We need the tie that holds the tails of an underwater rover's two side frames apart and parallel. Their inner faces are 370 mm apart. Each frame is 3 mm sheet with one 5.5 mm hole for an M5 x 16 screw, and the two holes face each other.

Take the line through those holes as datum. The frames' bends end 7.5 mm below it, and thruster ducts pass 8.5 mm above it, so their jets must stay clear. A nylon clip with four leads is to sit on top, held by an M5 screw 9 mm to port of the middle.

Someone may lift the tail by this piece: reckon with 190 N at mid-span. It lives in seawater. We build 20 a year.

The height between bends and ducts is 16 mm, so a 15 mm square bar fills it and leaves the jets free. I saw it to 370 mm from 6061-T6, which needs no machining on its sides, and paint it.

Each end has an M5 thread on the centre line, 14.5 mm deep. The screw passes 3 mm of sheet and so reaches 13 mm in. The square section also gives the clip a flat seat, with an M5 thread 10.5 mm deep, 9 mm off the middle. That hole stays blind.

Lifting by the middle gives 190 × 370 / 4 = 17.6 N·m. Where the clip's thread takes 5 mm out of the width, about 375 mm³ of section modulus is left, so the bar sees 47 MPa. That is far below this alloy's yield of about 275 MPa. A thinner bar would carry it too, but would leave less round the end threads.

CAD program (FreeCAD, mm):

```python
"""Rear crossbar.

z runs to port along the line through the frames' holes, and y points up; the origin lies on that line at mid-span.
"""

import math

import FreeCAD as App
import Part
from FreeCAD import Vector

Y = Vector(0, 1, 0)
Z = Vector(0, 0, 1)
SIDES = (1, -1)  # port, starboard
SHEET = 3
PITCH = {2.5: 0.45, 3: 0.5, 4: 0.7, 5: 0.8, 6: 1, 8: 1.25, 10: 1, 12: 1, 16: 1.5}


def tapped(at, along, size, thread):
    """A thread of that depth, drilled two pitches deeper."""
    return at, along, round(size - PITCH[size], 2 if size < 3 else 1), thread + 2 * PITCH[size], size, thread


def drilled(holes):
    """What drills and taps take out."""
    cutters = []
    for at, along, d, depth, tap, thread in holes:
        point = d / 2 / math.tan(math.radians(59))
        profile = Part.makePolygon([
            Vector(0, 0, -1),
            Vector(tap / 2, 0, -1),
            Vector(tap / 2, 0, thread),
            Vector(d / 2, 0, thread),
            Vector(d / 2, 0, depth),
            Vector(0, 0, depth + point),
            Vector(0, 0, -1),
        ])
        cutter = Part.Face(profile).revolve(Vector(0, 0, 0), Z, 360)
        cutter.Placement = App.Placement(at, App.Rotation(Z, along))
        cutters.append(cutter)
    return cutters


FRAME_X = 188
FRAME_IN = FRAME_X - SHEET
BAR = 15
BAR_TAPS = [tapped(Vector(0, 0, s * FRAME_IN), Z * -s, 5, 14.5) for s in SIDES]
BUNDLE_SCREW_X = 9  # how far to port of the middle the clip's screw stands
BUNDLE_TAP = tapped(Vector(0, BAR / 2, BUNDLE_SCREW_X), Y * -1, 5, 10.5)


def make_crossbar():
    bar = Part.makeBox(BAR, BAR, 2 * FRAME_IN, Vector(-BAR / 2, -BAR / 2, -FRAME_IN))
    return bar.cut(drilled(BAR_TAPS))


result = make_crossbar().cut(drilled([BUNDLE_TAP]))
Part.show(result)
```
